- Seals the sawn ends of a two-tier busbar housing, on one side of its centreline, against dust and splashing.
- Datum: centre of the housing's end; x sideways, z up.
- Behind it: two channels, one above the other. Their webs cover x = 9 to 13 mm and their flanges reach x = 37. Between them lie two 3 mm plates, back to back, at z = -3 to 3, which run across the centreline. Covers close the housing at z = ±122.
- In front: a flat steel flange from x = 10.5 outward, held by solid stops 2 mm from the sawn ends.
- The busbars come out between x = -9 and 9, above and below the two plates, and must stay free.
- An equal gasket seals the other side.
- 12,000 a year.

The stops fix the gap at 2 mm, so the thickness follows from the squeeze: 3 mm of closed-cell sponge is compressed by 33%. It is die cut from self-adhesive sheet and stuck on the sawn ends before the steel flange goes on.

One piece covers both channels on its side. It is 28 mm wide, from x = 9 to 37, and 244 mm high, from cover to cover. Separate pieces for each tier would leave a joint just where the two plates meet.

A tab 6 mm high runs from the strip to the centreline and covers the ends of those plates. The gasket from the other side meets it there, so the seam between the plates is covered from one channel to the other while the bars stay free above and below. The steel flange does not reach the tab, so only its adhesive holds it there. The outline is symmetrical in height, so the same piece fits the other side after half a turn in its own plane, with its adhesive still toward the housing.

CAD program (CadQuery, mm):

```python
"""End gasket. Lies on the sawn ends of one side's channels, under the steel flange; its tab covers the seam between the two plates.

Drawn flat: x is sideways as in the brief, y is the brief's z (up), and the adhesive face is at z = 0, against the sawn ends.
"""

import cadquery as cq

HEIGHT = 298
COVER_WALL = 3
COVER_LIP = 27
CHANNEL_FLANGE = 28
COVER_Z = HEIGHT / 2 - COVER_LIP  # inner face, from the middle of the section
BAR_THICK = 3
EARTH_THICK = 1.5
WRAP = 0.5
LINER = 0.25
STACK_PITCH = BAR_THICK + 2 * WRAP
STACK = 4 * STACK_PITCH + 2 * LINER + EARTH_THICK
GASKET_THICK = 3

tab = cq.Workplane("XY").box(
    STACK / 2, 2 * COVER_WALL, GASKET_THICK, centered=(False, True, False)
)
gasket = (
    cq.Workplane("XY", origin=(STACK / 2, 0, 0))
    .box(CHANNEL_FLANGE, 2 * COVER_Z, GASKET_THICK, centered=(False, True, False))
    .union(tab)
)

result = gasket
```
